On top of a drone's granule spreader sits a cover that joins its upper parts. The datum is the disc motor's axis at the housing's top face. The motor, 36 mm across, rises 25 mm and has a 5 mm lead at x 8, y 6. Granules enter by a throat, 51 mm outside and 44 mm inside, centred at y 57 and ending 3 mm up; it has three radial 3 mm holes, 24 mm up, 120° apart, one of them facing +y. Troughs to be closed lie within x ±38, y 14 to 80. Bosses for 2.9 mm screws stand at x ±24, y −19 and x ±30, y 73. An 8 mm gate spindle crosses the throat along x, 16 mm up. Its servo, 40 × 20 mm with up to 2 N·m, mounts at x 47.5 by four screws, 14 mm before (toward −y) and 34 mm behind the spindle, 5 mm above and below its axis. The spreader hangs from the throat, 21 N in a hard landing. Dust and spray; 300 a year; no moulds with moving cores.

Openings face up, down and sideways here, and the throat's screws come from three directions. A mould would need several moving cores, so the cover is printed from PA12 powder, which also makes it one piece.

A 3 mm base closes the troughs. Over the motor stands a hood of 39 mm bore with a 2.5 mm roof, which leaves 1.5 mm above the motor. The lead leaves by a 6 mm hole and is potted in.

The throat drops into a collar of 51.4 mm bore and rests on the base, whose 44 mm hole continues its bore. Three screws in radial bosses enter the throat's holes, and they carry the spreader. A 9 mm cross hole clears the spindle.

The servo sits in a 40.6 × 20.6 mm window in a wall 7 mm thick, deep enough for its screws to bite. The servo's torque turns in the plane of that wall, which is stiff that way: 2 N·m over 48 mm between the screws is 42 N at each end. Two gussets keep the wall from leaning along x when the servo is knocked, and a web joins hood and collar.

CAD program (build123d, mm):

```python
"""Spreader cover. Shuts the troughs, hoods the motor, hangs from the throat and carries the servo."""

import math
from build123d import *

OUTLET_Y = -58
OUTLET_BORE = 44
THROAT_D = 51
SPREADER_Y = -115
INLET_Y = OUTLET_Y - SPREADER_Y
WELL_D = 38
COVER_T, COVER_H, HOOD_W, COLLAR_D, HOOD_LEAD_HOLE = 3, 29, 43, 58, (8, 6)
COVER_SCREWS = [(s * x, y) for s in (-1, 1) for x, y in ((24, -19), (30, 73))]
COLLAR_SCREW_R, COLLAR_SCREW_Z, COLLAR_SCREW_ANGLES = 32, 24, (90, 210, 330)  # their tips stand in holes of the throat
GATE_Z = 16
SPINDLE_D = 8
SERVO_X, SERVO_WALL, SERVO_SCREWS = 47.5, 7, [(x, z) for x in (-14, 34) for z in (-5, 5)]
LEAD_D = 5


def polar(r, angle, across=0):
    c, s = math.cos(math.radians(angle)), math.sin(math.radians(angle))
    return (r * c - across * s, r * s + across * c)


def level(z):
    return Plane.XY.offset(z)


def flank(y):
    """The XZ plane at y; its normal is -Y."""
    return Plane.XZ.offset(-y)


def circles(plane, points, d):
    with BuildSketch(plane) as sketch:
        with Locations(*points):
            Circle(d / 2)
    return sketch.sketch


def outline(plane, points):
    turning = sum(a[0] * b[1] - a[1] * b[0] for a, b in zip(points, [*points[1:], points[0]]))
    with BuildSketch(plane) as sketch:
        Polygon(*(points if turning > 0 else points[::-1]), align=None)
    return sketch.sketch


def pad(plane, at, w, h, r):
    with BuildSketch(plane) as sketch:
        with Locations(at):
            RectangleRounded(w, h, r)
    return sketch.sketch


wall = Plane.YZ.offset(SERVO_X)
bosses = [Plane((0, INLET_Y, COLLAR_SCREW_Z), z_dir=(*polar(1, angle), 0)) for angle in COLLAR_SCREW_ANGLES]
with BuildPart() as cover:
    with BuildSketch():
        RectangleRounded(58, 48, 5)
        with Locations((0, INLET_Y - 9)):
            RectangleRounded(82, 76, 20)
        with Locations((SERVO_X - 11, INLET_Y + 10)):
            RectangleRounded(22, 58, 1)
    extrude(amount=COVER_T)
    extrude(pad(Plane.XY, (0, 0), HOOD_W, HOOD_W, 16), COVER_H)
    fillet(cover.faces().sort_by(Axis.Z)[-1].edges(), 2)
    extrude(circles(Plane.XY, [(0, INLET_Y)], COLLAR_D), COVER_H)
    for boss in bosses:
        extrude(circles(boss, [(0, 0)], 8), COLLAR_SCREW_R)
    extrude(pad(Plane.XY, (0, (HOOD_W + 2 * INLET_Y - COLLAR_D) / 4), 14, 12, 1), COVER_H - 4)  # web between hood and collar
    extrude(pad(wall, (INLET_Y + 10, COVER_H / 2), 58, COVER_H, 1), -SERVO_WALL)
    for y in (INLET_Y - 19, INLET_Y + 39 - COVER_T):
        extrude(outline(flank(y), [(SERVO_X - SERVO_WALL - 9, COVER_T), (SERVO_X - SERVO_WALL, COVER_T), (SERVO_X - SERVO_WALL, 9)]), -COVER_T)
    with BuildSketch(wall):
        with Locations((INLET_Y + 10, GATE_Z)):
            Rectangle(40.6, 20.6)
        with Locations(*[(INLET_Y + y, GATE_Z + z) for y, z in SERVO_SCREWS]):
            Circle(1.15)
    extrude(amount=-SERVO_WALL, mode=Mode.SUBTRACT)
    Hole(WELL_D / 2 + 0.5, COVER_H - 2.5)
    with Locations((0, INLET_Y)):
        Hole(OUTLET_BORE / 2)
    extrude(circles(level(COVER_T), [(0, INLET_Y)], THROAT_D + 0.4), COVER_H, mode=Mode.SUBTRACT)
    extrude(circles(Plane.YZ, [(INLET_Y, GATE_Z)], SPINDLE_D + 1), COLLAR_D / 2, both=True, mode=Mode.SUBTRACT)
    for boss in bosses:
        extrude(circles(boss, [(0, 0)], 2.3), COLLAR_SCREW_R, mode=Mode.SUBTRACT)
    with Locations(*COVER_SCREWS):
        Hole(1.6, COVER_T)
    with Locations(HOOD_LEAD_HOLE):
        Hole(LEAD_D / 2 + 0.5)  # the lead is potted in

result = cover.part
```
